Two parallel rails, 220 mm apart, each carry a roller carriage. This part joins the pair and carries a motor head. Datum: x along the rails from the carriages' middle, y from the front rail, z over the deck.

- Carriage tops: z = 56, 74 wide, M4 threads at (±19, ±29) about each rail. Clamp bars at their ends reach x = ±48 and must be held down from above.
- Roller adjusters at (29.25, 25) and (−30.75, 25) from each rail are set from above.
- Motor post: 10 thick, 80 wide, centred on y = −19, with M5 threads at x = 0 and ±28. It must stand square to the rails.
- Cable brackets: M4 screws at (0, 84 ± 6) and (−12, 140 ± 6).
- An M8 switch hangs at (−40, 53).
- A cable chain, 30 wide at y = 140, bends down past x = 20 and beyond.
- Drive force: up to 380 N, at one rail only: the front rail for half of the parts, the rear for the others.
- Ten a year, all alike.

One flat plate of 6061 does it, 96 x 294 x 8 mm. Its width just covers the clamp bars; its length covers both carriages.

The fastenings set the thickness. The M4 heads sink 4.4 mm, with 3.6 mm left under them. The post stands in a groove 10.2 wide and 2 deep, which squares it to the rails without pins. Its three M5 screws come from below through the remaining 6 mm, countersunk so the carriage can lie flat.

Holes of 10 mm give access to the roller adjusters. A bay, 28 deep and 38 wide with 8 mm corners, lets the chain through. It leaves 68 mm of width. The front rail is the worse one to drive: with the whole 380 N there, 159 mm from the bay's far edge, bending at that edge is 380 × 159/(8 × 68²/6) = 9.8 MPa.

Milling makes groove and holes in true position to each other. The plate is black anodised.

The part in CadQuery (millimetres):

```python
"""Bridge. Rides on both rails. The groove squares the motor post; the eccentric bushes are set through the large holes."""

import cadquery as cq

SIDES = (-1, 1)


def corners(dx, dy):
    """Four points, dx and dy apart, about the origin."""
    return [(i * dx / 2, j * dy / 2) for i in SIDES for j in SIDES]


CLEAR = {3: 3.4, 4: 4.5, 5: 5.5, 6: 6.6}
CSK_D = {3: 6.8, 5: 11.3, 6: 13.5}
RAIL_GAP = 220
CAR_W = 74
CAR_Z = 56
ROLLER_X = 30
ROLLER_Y = 25
ECCENTRIC = 0.75
BRIDGE_PATTERN = corners(38, 58)
STRIKER_T = 12
BUFFER_Y = 53
PAD_L = 6
LEAST_GAP, WARN_GAP = 182, 210  # between the middles of two such bridges on the same rails: at 182 a rod on one meets a pad on the other, at 210 the rod's end comes under the other's M8 switch
ROD_L = LEAST_GAP - STRIKER_T - PAD_L
GAP_SWITCH_AT = (STRIKER_T / 2 + ROD_L - WARN_GAP, BUFFER_Y)
BRIDGE_W, BRIDGE_T, BRIDGE_R = 96, 8, 3
BRIDGE_Z = CAR_Z + BRIDGE_T
BRIDGE_CBORE, BRIDGE_CBORE_DEPTH, BUSH_ACCESS_D = 8, 4.4, 10
POST_Y = -19
POST_T = 10
POST_SUNK = 2
POST_SCREWS = (-28, 0, 28)
INDEX_D = 8
CHAIN_Y = (84, 140)
RISER_X = (0, -12)
BAY_L, BAY_W, BAY_R = 28, 38, 8  # the cable chain at y = 140 bends down through this bay
CHAIN_SCREWS = 12

SET_ROLLERS = [(s * ROLLER_X, ROLLER_Y) for s in SIDES]
BUSHES = [(x - ECCENTRIC, y) for x, y in SET_ROLLERS]
BRIDGE_HOLES = [(x, y + rail) for rail in (0, RAIL_GAP) for x, y in BRIDGE_PATTERN]
BUSH_ACCESS = [(x, y + rail) for rail in (0, RAIL_GAP) for x, y in BUSHES]
RISER_HOLES = [(0, s * CHAIN_SCREWS / 2) for s in SIDES]
BRIDGE_TAPS = [(x + off, y + lane) for off, lane in zip(RISER_X, CHAIN_Y) for x, y in RISER_HOLES]
POST_Z = BRIDGE_Z - POST_SUNK

bay = (
    cq.Workplane("XY", origin=(BRIDGE_W / 2, CHAIN_Y[1], CAR_Z))
    .rect(2 * BAY_L, BAY_W)
    .extrude(BRIDGE_T)
    .edges("|Z")
    .fillet(BAY_R)
)
groove = cq.Workplane("XY", origin=(0, POST_Y, POST_Z)).rect(BRIDGE_W, POST_T + 0.2).extrude(POST_SUNK)

bridge = (
    cq.Workplane("XY", origin=(0, RAIL_GAP / 2, CAR_Z))
    .rect(BRIDGE_W, RAIL_GAP + CAR_W)
    .extrude(BRIDGE_T)
    .edges("|Z")
    .fillet(BRIDGE_R)
    .cut(bay)
    .faces(">Z")
    .workplane(origin=(0, 0, BRIDGE_Z))
    .pushPoints(BRIDGE_HOLES)
    .cboreHole(CLEAR[4], BRIDGE_CBORE, BRIDGE_CBORE_DEPTH)
    .pushPoints(BUSH_ACCESS)
    .hole(BUSH_ACCESS_D)
    .pushPoints(BRIDGE_TAPS)
    .hole(4)
    .pushPoints([GAP_SWITCH_AT])
    .hole(INDEX_D)
    .cut(groove)
    .faces("<Z")
    .workplane(origin=(0, POST_Y, CAR_Z))
    .pushPoints([(x, 0) for x in POST_SCREWS])
    .cskHole(CLEAR[5], CSK_D[5], 90)
)

result = bridge
```
